A toy puppy lies down and gets up when a shaft across its body turns a crank at each end. Each crank swings a slotted hip lever.

All z values are in mm from the puppy's middle plane, outward.

- Shaft: steel hexagon, 2.5 across flats, ending at z 14.9.
- Bearing: a 6.5 mm hole in the gearbox wall, from z 8.6 on the left and 9.4 on the right to 12.7. The clutch's hub ends at z 8.2 and may serve as a stop.
- Lever: z 15.2 to 17.4, with a slot 4.2 wide. The throw must be 7.
- Room: radius 10.4 about the shaft between gearbox and lever; nothing may pass z 17.7.
- Torque up to 0.21 N m, when the clutch slips. If both legs of a side are forced at the end of the stroke, the lever presses with 54 N along the crank.
- One turn a second, in short bursts, greased.
- 200,000 a year, two in each toy.

Journal, arm and pin have to fit in 9.5 mm of width, with a plastic lever sliding on the pin. I mould all three in one piece of acetal, which slides well and needs no bush.

The journal is 6.4 mm across and starts at z 8.2, against the clutch's hub. The arm is 2 mm thick and 10 mm wide, with 0.2 mm of air to the gearbox and 0.3 mm to the lever. A 4 mm pin ends flush with the lever's outer face.

The arm is the weakest place. The 54 N acts 2.4 mm outside its middle, so it bends with 130 N mm: 130 / 6.7 + 54 / 20 = 22 MPa, which acetal bears.

The hole is a hexagon of 2.45 mm across flats, a light press on the shaft. It runs through journal and arm, so 6.7 mm of flats carry the torque. Journal and pin point in opposite ways, and the mould parts at the arm's outer face between them. Chamfers of 0.3 mm lead both ends in.

The model, in CadQuery:

```python
"""Crank. Its pin runs in the slot of the hip's lever."""

import math
import cadquery as cq

WALL = 2
FIT = 0.1
PLAY = 0.2
FAR = 65  # the hole's cut runs up to here, well past the crank
HIP_FACE = 22
CRANK_R = 7
CRANK_PIN = 4
CRANK_JOURNAL, CRANK_WEB, CRANK_Z, HEX = 6.4, 10, (8.2, 12.9), 2.5
HUB_PLATE = 2.2
FLANGE_Z = -WALL - FIT - HUB_PLATE
LEVER_Z = FLANGE_Z - FIT - PLAY - HUB_PLATE

foot, arm = CRANK_Z
top = HIP_FACE + LEVER_Z + HUB_PLATE
reach = CRANK_R + CRANK_PIN / 2 + 1

hexagon = (
    cq.Workplane("XY")
    .polygon(6, (HEX - FIT / 2) / math.cos(math.radians(30)))
    .extrude(FAR)
)

crank = (
    cq.Workplane("XY", origin=(0, 0, arm))
    .center((reach - CRANK_WEB / 2) / 2, 0)
    .slot2D(reach + CRANK_WEB / 2, CRANK_WEB)
    .extrude(WALL)
    # journal
    .faces("<Z").workplane(origin=(0, 0, 0))
    .circle(CRANK_JOURNAL / 2)
    .extrude(arm - foot)
    # pin
    .faces(">Z").workplane(origin=(CRANK_R, 0, 0))
    .circle(CRANK_PIN / 2)
    .extrude(top - arm - WALL)
    .faces("<Z or >Z").edges().chamfer(0.3)
    .cut(hexagon)
)

result = crank
```
